Keep a 6208 ball bearing in its seat against an axial push of 490 N. The bearing is 80 mm across outside, and its outer ring's side face runs inward to 67 mm. That face lies flush with the end of the aluminium hub round it.

Three M5 button-head screws, 2.75 mm high at the head, enter the hub on a 106 mm circle, 120 degrees apart. Over the screws, the motor's coil ends begin 8.5 mm above the hub's face, and screws and retainer together must stay clear of them. Only the outer ring may be touched; the bearing's seal and inner ring, and a 50 mm shaft collar, turn or lie inside. The part works in dry air at up to 100 °C. Yearly need: 12,000.

This is a flat plate with holes, so it is stamped in one stroke from DC01 and zinc plated.

The bore is 73 mm. It covers 3.5 mm of the outer ring's face all round and stays well clear of the seal. The plate is 96 mm across, with three ears of 9 mm radius round 5.5 mm screw holes; 5 mm fillets blend the ears into the ring.

Each screw takes 490/3 = 163 N. From the bearing's face to the screw is about 15 mm. Taken as a beam 18 mm wide and 4 mm thick, the plate sees 163 x 15/48 = 51 MPa, which mild steel bears easily. With the screw heads it stands 6.75 mm high, 1.75 mm below the coil ends.

The model, in build123d:

```python
"""Bearing retainer."""

import math
from build123d import *

FRONT_BEARING = (40, 80, 18)
FRONT_SEAT = (FRONT_BEARING[1] + 0.01, FRONT_BEARING[2], 73)  # H6 bore, depth, shoulder; the retainer shuts the ring in
RETAINER_PCD, RETAINER_ANGLE = 106, 60  # the screws' circle, and the first screw's angle from the x axis
RETAINER_T = 4
RETAINER_D = 96
RETAINER_EAR = 9
RETAINER_HOLE = 5.5


def polar(r, angle):
    return (r * math.cos(math.radians(angle)), r * math.sin(math.radians(angle)))


def spots(r, count, start=0):
    """Evenly spaced points on a circle."""
    return [polar(r, start + 360 * k / count) for k in range(count)]


RETAINER_SCREWS = spots(RETAINER_PCD / 2, 3, RETAINER_ANGLE)

with BuildPart() as retainer:
    with BuildSketch() as plan:
        Circle(RETAINER_D / 2)
        with Locations(RETAINER_SCREWS):
            Circle(RETAINER_EAR)
        fillet([v for v in plan.vertices() if abs(math.hypot(v.X, v.Y) - RETAINER_D / 2) < 1e-4 and abs(v.Y) > 1], 5)
        Circle(FRONT_SEAT[2] / 2, mode=Mode.SUBTRACT)
        with Locations(RETAINER_SCREWS):
            Circle(RETAINER_HOLE / 2, mode=Mode.SUBTRACT)
    extrude(amount=RETAINER_T)

result = retainer.part
```
